Needed: the pin on which a robot car's small front caster swivels, 3,000 a year. Heights are below the underside of the steel plate that carries it.

- The plate is 1.5 thick. It is bored and countersunk to suit the pin. A circuit board lies directly on top of it, so nothing may stand proud there.
- A plastic fork turns freely on the pin. Its bearing runs from 0.9 to 6.4 and is bored to suit.
- The pin also carries the weight on the fork with little friction, and keeps the fork from dropping off when the car is lifted.
- The wheel is an 11 mm ball, centred 6 to the side and 11.9 down. It must clear the pin.
- Worst load: 40 N sideways at the wheel's centre.
- The pin never has to leave the plate. The fork does, for repair.

A permanent joint that stays flush on top suggests staking: the tail is spread into the plate's countersink and ends 0.1 below its face. That needs a soft steel, so the pin is turned from C10C and zinc-plated.

A collar, 5 across and 0.6 thick, bears on the plate from below and stays 0.3 clear of the fork. Just under it bending is worst: 40 N × 11.3 = 452 N mm, or 170 MPa in the 3 mm shank. At 2.5 mm it would be 295, about where such steel yields. A 0.4 fillet eases the corner.

Lower down the pin steps to 2 mm. The car's weight passes to the fork through this step, at a mean radius of only about 1.3, so friction has little leverage. A groove of 1.5 diameter near the tip takes a standard retaining clip, which comes off for repair.

CAD program (CadQuery, mm):

```python
"""Kingpin. As staked, with its head just under the plate's face.
z points up from the ground; the plate's underside is at z = 17.4."""

import cadquery as cq

RUNNING = 0.25                  # play of the mouldings
PCB = 1.6
DECK = 20.5                     # top of the carrier board
BELLY = DECK - PCB
BASE_T = 1.5
COLLAR_D, COLLAR_H, COLLAR_GAP = 5, 0.6, 0.3    # the kingpin's collar stays clear of the fork
KINGPIN_D, KINGPIN_TIP_D = 3, 2     # the fork bears on the step between the two
KINGPIN_ROOT_R = 0.4
STAKE_D, STAKE_PLAY, STAKE_SUNK = 4.2, 0.1, 0.1     # the kingpin's head, set in the plate's countersink
SWIVEL_L = 5.5
SWIVEL_FLOOR = 1.3
CLIP_GROOVE_D = 1.5
CLIP_GROOVE_W = 0.45
CLIP_LAND = 0.7
FORK_TOP = BELLY - BASE_T - COLLAR_H - COLLAR_GAP
THRUST_Z = FORK_TOP - SWIVEL_L + SWIVEL_FLOOR
CLIP_Z = FORK_TOP - SWIVEL_L - RUNNING - CLIP_GROOVE_W

STAKE_H = (STAKE_D - KINGPIN_D - STAKE_PLAY) / 2


def kingpin(top):
    """From the tip up to the collar, then the outline 'top' in (r, z)."""
    r, tip_r, groove_r, tip, collar = KINGPIN_D / 2, KINGPIN_TIP_D / 2, CLIP_GROOVE_D / 2, CLIP_Z - CLIP_LAND, BELLY - BASE_T
    half = (
        cq.Workplane("XZ")
        .moveTo(0, tip)
        .lineTo(tip_r - 0.2, tip)
        .lineTo(tip_r, tip + 0.2)
        .lineTo(tip_r, CLIP_Z)
        .lineTo(groove_r, CLIP_Z)
        .lineTo(groove_r, CLIP_Z + CLIP_GROOVE_W)
        .lineTo(tip_r, CLIP_Z + CLIP_GROOVE_W)
        .lineTo(tip_r, THRUST_Z)
        .lineTo(r, THRUST_Z)
        .lineTo(r, collar - COLLAR_H - KINGPIN_ROOT_R)
        .tangentArcPoint((r + KINGPIN_ROOT_R, collar - COLLAR_H), relative=False)
        .lineTo(COLLAR_D / 2, collar - COLLAR_H)
        .lineTo(COLLAR_D / 2, collar)
        .lineTo(r, collar)
    )
    for point in top:
        half = half.lineTo(*point)
    return half.close().revolve(360, (0, 0, 0), (0, 1, 0))


head = BELLY - STAKE_SUNK

result = kingpin([(KINGPIN_D / 2, BELLY - STAKE_H - STAKE_PLAY / 2), (STAKE_D / 2 - STAKE_SUNK, head), (0, head)])
```
